Six springs of 60 N, 6 mm across, push this part against a 61 mm friction disc; a ring magnet draws it back 0.3 mm, or 0.45 mm when worn. The magnet's poles span 28 to 42 and 62 to 83 mm in diameter. The springs press on a 72 mm circle, at 30 degrees and every 60 further. On the same circle, at 60, 180 and 300 degrees, 7 mm posts run along the axis and must stop the part from turning under 3.4 N m. A 24.4 mm hub spins in the middle, and a rubber band of 81.6 mm bore surrounds everything. For release by hand, two M4 screws come through the magnet at 105 and 285 degrees and reach 4.8 mm beyond its pole face. Yearly need: 3,000.

The part closes a magnetic circuit and rubs on a disc, so it is a flat plate of soft S235 steel, laser-cut and ground on both faces to 4.7 mm. At the inner pole's edge the flux crosses π x 42 x 4.7 = 620 mm², four fifths of that pole's 770 mm².

An outside of 81 mm stays within the band and backs every spring fully. The 28 mm bore clears the hub by 1.8 mm.

Round holes for the posts would leave less than 1 mm of metal at the rim. They become 7.3 mm slots, open to the outside, and each flank takes only 3.4/(3 x 0.036) = 31 N. Two M4 threads through the plate receive the release screws, which pull 180 N each against the springs.

CAD program (FreeCAD, mm):

```python
"""Armature."""

import math
import FreeCAD as App
import Part
from FreeCAD import Vector

ARMATURE_T = 4.7
ARMATURE_D = 81
ARMATURE_BORE = 28
BRAKE_PCD = 72
BRAKE_ANGLES = (60, 180, 300)
BRAKE_SLEEVE_D = 7
BRAKE_SLEEVE_PLAY = 0.3
RELEASE_SCREW, RELEASE_ANGLES = 4, (105, 285)  # two M4 x 30 through the body draw the armature back without current


def polar(d, angles):
    """Points on a circle of diameter d about the origin."""
    return [Vector(d / 2 * math.cos(math.radians(a)), d / 2 * math.sin(math.radians(a)), 0) for a in angles]


def brake_slot():
    """The slot for a brake sleeve on +x, open to the rim."""
    r = (BRAKE_SLEEVE_D + BRAKE_SLEEVE_PLAY) / 2
    x0, x1 = BRAKE_PCD / 2, BRAKE_PCD / 2 + 10
    arc = Part.Arc(Vector(x0, r, 0), Vector(x0 - r, 0, 0), Vector(x0, -r, 0)).toShape()
    sides = Part.makePolygon([Vector(x0, -r, 0), Vector(x1, -r, 0), Vector(x1, r, 0), Vector(x0, r, 0)])
    outline = Part.Wire([arc] + sides.Edges)
    return Part.Face(outline).extrude(Vector(0, 0, ARMATURE_T))


# the seam of the disc lies in the first slot
armature = Part.makeCylinder(ARMATURE_D / 2, ARMATURE_T)
armature.rotate(Vector(0, 0, 0), Vector(0, 0, 1), BRAKE_ANGLES[0])
slot = brake_slot()
armature = armature.cut([slot.rotated(Vector(0, 0, 0), Vector(0, 0, 1), a) for a in BRAKE_ANGLES])

# round the mouths of the slots
mouths = [
    e for e in armature.Edges
    if abs(e.BoundBox.ZLength - ARMATURE_T) < 0.01
    and math.hypot(e.CenterOfMass.x, e.CenterOfMass.y) > ARMATURE_D / 2 - 0.01
]
armature = armature.makeFillet(1, mouths)

holes = [Part.makeCylinder(ARMATURE_BORE / 2, ARMATURE_T)]
holes += [Part.makeCylinder(RELEASE_SCREW / 2, ARMATURE_T, spot) for spot in polar(BRAKE_PCD, RELEASE_ANGLES)]
armature = armature.cut(holes)

result = armature
Part.show(result)
```
